A connector box behind the base of a blasting robot needs its two side walls, 3,000 a year, to keep grit off the wiring behind its sockets. Measured from the base's flat rear face, the robot's middle plane and the ground, each wall meets M6 threads in that face at 128 mm from the middle and 55 and 152 mm up. It also meets a 3 mm rear plate whose inner face is 239 mm back, with M6 screws coming in from outside at 262 mm from the middle and the same two heights. That plate is 280 mm wide each side of the middle and folds, with 3 mm inside radii, into a floor whose top is at 18 mm and a lip whose underside is at 189 mm; the floor's front corners are cut off at 45° over 37 mm from the base's face, sealant closes the seams, and a lid with a sponge strip presses on the top edge.

The wall has to follow the floor's edge, screw to the base and give the rear plate something to pull against. One 3 mm strip of DC01 does all of it: laser-cut, brushed, bent three times and powder-coated.

- **Front flange:** it lies flat on the base, with 6.6 mm holes for the two M6 screws.
- **Corner:** two 45° bends follow the cut corner of the floor.
- **Rear flange:** it is turned inward behind the plate. Nobody can hold a nut there once the box is closed, so its 8.75 mm holes take self-clinching M6 nuts. The holes and the nuts' seats round them are masked from the powder, which would make the holes too tight and spoil the nuts' grip.
- **Height:** 170.6 mm leaves 0.2 mm at floor and lip for the coating and sealant.
- **Notches:** 3 mm is cut from the rear flange at top and bottom, because the plate's bend radii would otherwise hold it off. The cuts run on round the bend to 9 mm from the plate, so each leaves an opening 3.2 mm high in the side wall, which the sealant must fill.

All holes lie symmetrically about 103.5 mm, the wall's mid-height. The same part turned over therefore makes the opposite side.

The model, in build123d:

```python
"""Box side, as it stands on the robot's left. x runs forward, with the base's rear face at -364; y runs left from the middle plane and z up from the ground."""

import math
from collections import namedtuple
from build123d import *

STOCK = 3  # machining stock on castings
LEAD = 0.6  # lead-in chamfer of seats and shaft ends
EDGE_BREAK = 0.3  # of machined rims, and of sheets too large for the tumbler, whose blanks are brushed
SEAM = 0.2  # between sheets that butt
DRILL_POINT = 140
PITCH = {3: 0.5, 4: 0.7, 5: 0.8, 6: 1, 8: 1.25, 10: 1.5, 12: 1.75, 16: 2, 30: 2, 13.16: 1.337, 20.96: 1.814, 26.44: 1.814}
Facing = namedtuple("Facing", "name side at outline width above", defaults=(0, STOCK + 1))
Seat = namedtuple("Seat", "name side at depth d cored centre fit", defaults=(0, (0, 0), True))
Holes = namedtuple("Holes", "name side at points d depth thread sink", defaults=(0, None))


def polar(radius, angle, centre=(0, 0)):
    return centre[0] + radius * math.cos(math.radians(angle)), centre[1] + radius * math.sin(math.radians(angle))


def grid(us, vs):
    return [(u, v) for u in us for v in vs]


def grown(outline, by):
    return [(u, v, r + by) for u, v, r in outline]


def arcs(outline):
    """Start, middle and end of the arc on each circle of an outline."""
    normals = [math.degrees(math.atan2(b[1] - a[1], b[0] - a[0]) - math.acos((a[2] - b[2]) / math.dist(a[:2], b[:2])))
               for a, b in zip(outline, outline[1:] + outline)]
    spans = [(come, (go - come) % math.copysign(360, c[2])) for c, come, go in zip(outline, normals[-1:] + normals, normals)]
    return [[polar(c[2], come + span * part, c) for part in (0, 0.5, 1)] for c, (come, span) in zip(outline, spans)]


def tapped(name, side, at, points, d, thread, sink=None):
    """Blind tapped holes, drilled three pitches deeper than their thread."""
    return Holes(name, side, at, points, d, thread + 3 * PITCH[d], thread, sink)


BASE_SKIRT = 15
BASE_REAR = -364
BOX_TOP = 192
BOX_FLOOR, BOX_RIM = BASE_SKIRT + 3 + SEAM, BOX_TOP - 3 - SEAM
BOX_SCREWS = tapped("connector box threads", "-X", BASE_REAR, grid((-128, 128), (55, 152)), 6, 14)
Bent = namedtuple("Bent", "axis span t line cuts notches", defaults=((),))
Notch = namedtuple("Notch", "side at corners")  # a polygon cut from the edge of a leg, and on round its bend
BOX_REAR = -606
BOX_HALF = 280


def through(side, at, points, d, thread=0):
    return Holes("threads" if thread else "holes", side, at, points, d, thread or 7, thread)


def clinched(side, at, points, d):
    return through(side, at, points, CLINCH_NUTS[d][0])


CLINCH_NUTS = {4: (5.4, 7.9, 2), 6: (8.75, 11, 4.1)}  # self-clinching nuts: hole, body, height
PLATE_SCREWS = through("-X", BOX_REAR, grid((-262, 262), (55, 152)), 6.6)
BOX_CORNER = 38
BOX_SIDE = Bent("Z", (BOX_FLOOR, BOX_RIM), 3, [(BASE_REAR - 1.5, 112), (BASE_REAR - 1.5, BOX_HALF - BOX_CORNER), (BASE_REAR - BOX_CORNER, BOX_HALF - 1.5), (BOX_REAR + 4.5, BOX_HALF - 1.5), (BOX_REAR + 4.5, 250)],
                [through("-X", BASE_REAR - 3, BOX_SCREWS.points[2:], 6.6), clinched("-X", BOX_REAR + 3, PLATE_SCREWS.points[2:], 6)],
                [Notch("+Y", BOX_HALF, [(BOX_REAR - 40, z - 3), (BOX_REAR + 12, z - 3), (BOX_REAR + 12, z + 3), (BOX_REAR - 40, z + 3)]) for z in (BOX_FLOOR, BOX_RIM)])


def point(axis, at, spot=(0, 0)):
    u, v = spot[:2]
    return Vector({"X": (at, u, v), "Y": (u, at, v), "Z": (u, v, at)}[axis[-1]])


def outward(side):
    return point(side, -1 if side[0] == "-" else 1)


def across(axis, at):
    return {"X": Plane.YZ.offset(at), "Y": Plane.XZ.offset(-at), "Z": Plane.XY.offset(at)}[axis[-1]]


def on(side, at, spot=(0, 0), turn=0):
    """The place on a face whose z points out of that side."""
    return Plane(point(side, at, spot), x_dir=point(side, 0, (1, 0)), z_dir=outward(side)).location * Rot(0, 0, turn)


def heads(holes, lift=0):
    """The places of the screws in a pattern of holes, lift above its face."""
    return [on(holes.side, holes.at, spot) * Pos(0, 0, lift) for spot in holes.points]


def sketch(axis, at, outline):
    with BuildSketch(across(axis, at), mode=Mode.PRIVATE) as drawn:
        if len(outline) == 1:
            with Locations(outline[0][:2]):
                Circle(outline[0][2])
        else:
            bows = arcs(outline)
            with BuildLine():
                for bow, following in zip(bows, bows[1:] + bows):
                    ThreePointArc(*bow)
                    Line(bow[2], following[0])
            make_face()
    return drawn.sketch


def spun(profile):
    """A solid of revolution about Z through (radius, z) or (radius, z, corner radius)."""
    with BuildPart(mode=Mode.PRIVATE) as lump:
        with BuildSketch(Plane.XZ) as half:
            with BuildLine():
                Polyline([p[:2] for p in profile], close=True)
            make_face()
            for r, z, radius in (p for p in profile if len(p) > 2):
                fillet(half.vertices().sort_by_distance((r, z, 0))[0], radius)
        revolve(axis=Axis.Z)
    return lump.part


def tap_drill(d):
    return round((d - PITCH[d]) * 20) / 20


def point_length(d):
    """Drills over 25 mm are flat-ended."""
    return d / 2 / math.tan(math.radians(DRILL_POINT / 2)) * (d <= 25)


def hole_profile(holes):
    r = holes.d / 2
    core = tap_drill(holes.d) / 2 if 0 < holes.thread < holes.depth else r
    mouth = [(0, holes.sink[1]), (holes.sink[0] / 2, holes.sink[1]), (holes.sink[0] / 2, 0), (r, 0)] if holes.sink else [(0, 0.5), (r, 0.5)]
    step = [(r, -holes.thread), (core, -holes.thread)] if core < r else []
    return mouth + step + [(core, -holes.depth), (0, -holes.depth - point_length(2 * core))]


def cutters(f):
    """What a machined feature takes away."""
    if isinstance(f, Holes):
        drill = spun(hole_profile(f))
        return [place * drill for place in heads(f)]
    if isinstance(f, Seat):
        r = f.d / 2
        mouth = [(r + LEAD + 0.2, 0.2), (r, -LEAD)] if f.fit else [(r, 0.2)]
        return [on(f.side, f.at, f.centre, 23) * spun([(0, 0.2), *mouth, (r, -f.depth), (0, -f.depth)])]
    if len(f.outline) == 1 and f.width:
        r = f.outline[0][2]
        return [on(f.side, f.at, f.outline[0], 23) * spun([(r - f.width, 0), (r, 0), (r, f.above), (r - f.width, f.above)])]
    floor = sketch(f.side, f.at, f.outline)
    if "groove" in f.name and f.width:
        floor -= sketch(f.side, f.at, grown(f.outline, -f.width))
    return [extrude(floor, f.above, dir=outward(f.side), mode=Mode.PRIVATE)]


def machine(features):
    """Cuts faces, then seats, then holes from the piece that is being built."""
    for kind in (Facing, Seat, Holes):
        if solids := [solid for f in features if isinstance(f, kind) for solid in cutters(f)]:
            add(solids, mode=Mode.SUBTRACT)


def break_edges(part, t):
    """Chamfers a sheet's cut edges: those where one of its skins meets a cut face, which is t wide."""
    cut = [face for face in part.faces() if any(abs(edge.length - t) < 1e-3 for edge in face.edges())]
    chamfer([edge for face in cut for edge in face.edges() if abs(edge.length - t) > 1e-3], EDGE_BREAK)


sheet = BOX_SIDE
nose = None
brushed = True

with BuildPart() as piece:
    with BuildSketch(across(sheet.axis, sheet.span[0])):
        with BuildLine():
            FilletPolyline(sheet.line, radius=1.5 * sheet.t)
        trace(line_width=sheet.t)
    extrude(amount=sheet.span[1] - sheet.span[0], dir=outward(sheet.axis))
    if nose:
        with BuildSketch(across("Z", BOX_TOP)):
            Polygon(*nose, align=None)
        extrude(amount=sheet.t)
    for notch in sheet.notches:
        with BuildSketch(across(notch.side, notch.at)):
            Polygon(*notch.corners, align=None)
        extrude(amount=40, both=True, mode=Mode.SUBTRACT)
    if brushed:
        break_edges(piece.part, sheet.t)
    machine(sheet.cuts)

result = piece.part
```
